Between a robot's plastic parcel tray and the two arms that tip it sits this frame. Take its top as height 0, with x and y from the robot's centre. The tray lies on top and is held by M5 screws from above at x ±100, y ±88. Each arm has a flat top from x −74 to −2, with M5 threads at x −62, −38 and −14, at y −78.2 and +78.2; the rear arm (+y) may sit 1 mm out along y. With the tray down, two 17 mm wide rubber buffers press from below at x 147, y ±45. A cover lies 16 mm below, with lips 2.5 mm high that reach out to y −107 and +89. While tipping, a 50 N parcel may act at x 100. Keep it light; 1,000 a year.

Past the arms the frame is a cantilever, with the parcel about 100 mm out. Flat sheet with the same windows would sag over 2 mm there. Turning both long edges down by 14 mm makes a channel some 25 times stiffer, and the sag drops below 0.1 mm at about 20 MPa. The flanges stand at y ±115, outside the cover's lips, and end 2 mm above the cover.

So it is 2.28 mm sheet in 5052, laser-cut, bent twice and powder coated. Two large windows take out weight but leave the strips over the arms whole, and a solid end for the buffers.

The front arm gets round 5.5 mm holes, which locate the tray. The rear arm gets slots 8.5 mm long in the direction of y, so a frame that is out by a millimetre doesn't strain the hinge. Pressed-in nuts take the tray's screws, since nobody can reach underneath.

The part in build123d (millimetres):

```python
"""Tray carrier. Its top face lies on z = 0."""

from build123d import *

TRAY_SCREWS = [(x, y) for x in (-100, 100) for y in (-88, 88)]
SHEET = 2.28
M5_HOLE = 5.5
CLINCH_M5_HOLE = 6.4
BULKHEAD_Y = 60
BULKHEAD_T = 3.42
HINGE_X = -150
BLOCK_T = 7
BUSH_FLANGE_T = 1
END_PLAY = 0.4
ARM_T = 12.7
ARM_SCREW_XS = (88, 112, 136)
OUTER_Y = BULKHEAD_Y + BULKHEAD_T
ARM_IN_Y = OUTER_Y + BLOCK_T + BUSH_FLANGE_T + END_PLAY
ARM_Y = ARM_IN_Y + ARM_T / 2
CARRIER_X, CARRIER_W, CARRIER_FLANGE, CARRIER_SLOT_L = (-112, 162), 230, 14, 8.5  # slots take up the spacing of the arms
CARRIER_WINDOWS = [(-55, 0, 84, 116), (60, 0, 116, 116)]  # x, y, length, width


def outline(*points, rounds=(), chamfers=()):
    """A polygon; rounds and chamfers are (size, index, index, ...)."""
    with BuildSketch() as s:
        area = sum(a[0] * b[1] - b[0] * a[1] for a, b in zip(points, points[1:] + points[:1]))
        Polygon(*(points if area > 0 else points[::-1]), align=None)
        for blend, groups in ((fillet, rounds), (chamfer, chamfers)):
            for size, *which in groups:
                blend([s.vertices().sort_by_distance((*points[k], 0))[0] for k in which], size)
    return s.sketch


def bent(t, *points):
    """The section of a sheet bent at right angles: one face runs through the points, and the metal lies to its left."""
    ways = [(Vector(b) - Vector(a)).normalized() for a, b in zip(points, points[1:])]
    lefts = [Vector(-w.Y, w.X) * t for w in ways]
    shifts = [lefts[0], *(a + b for a, b in zip(lefts, lefts[1:])), lefts[-1]]
    other = [(p[0] + s.X, p[1] + s.Y) for p, s in zip(points, shifts)]
    last = 2 * len(points) - 1
    pairs = [(k, last - k) if a.cross(b).Z > 0 else (last - k, k) for k, (a, b) in enumerate(zip(ways, ways[1:]), 1)]
    return outline(*points, *other[::-1], rounds=[(t, *(p[1] for p in pairs)), (2 * t, *(p[0] for p in pairs))])


CARRIER_SCREWS = [(HINGE_X + x, y) for y in (-ARM_Y, ARM_Y) for x in ARM_SCREW_XS]

half = CARRIER_W / 2
with BuildPart() as p:
    with BuildSketch(Plane.YZ.offset(CARRIER_X[0])):
        add(bent(SHEET, (half, -CARRIER_FLANGE), (half, 0), (-half, 0), (-half, -CARRIER_FLANGE)))
    extrude(amount=CARRIER_X[1] - CARRIER_X[0])
    with BuildSketch():
        for x, y, length, width in CARRIER_WINDOWS:
            with Locations((x, y)):
                RectangleRounded(length, width, 15)
        with Locations(*[(x, y) for x, y in CARRIER_SCREWS if y > 0]):
            SlotOverall(CARRIER_SLOT_L, M5_HOLE, rotation=90)
    extrude(amount=-SHEET, mode=Mode.SUBTRACT)
    with Locations(*[(x, y) for x, y in CARRIER_SCREWS if y < 0]):
        Hole(M5_HOLE / 2)
    with Locations(*TRAY_SCREWS):
        Hole(CLINCH_M5_HOLE / 2)

result = p.part
```
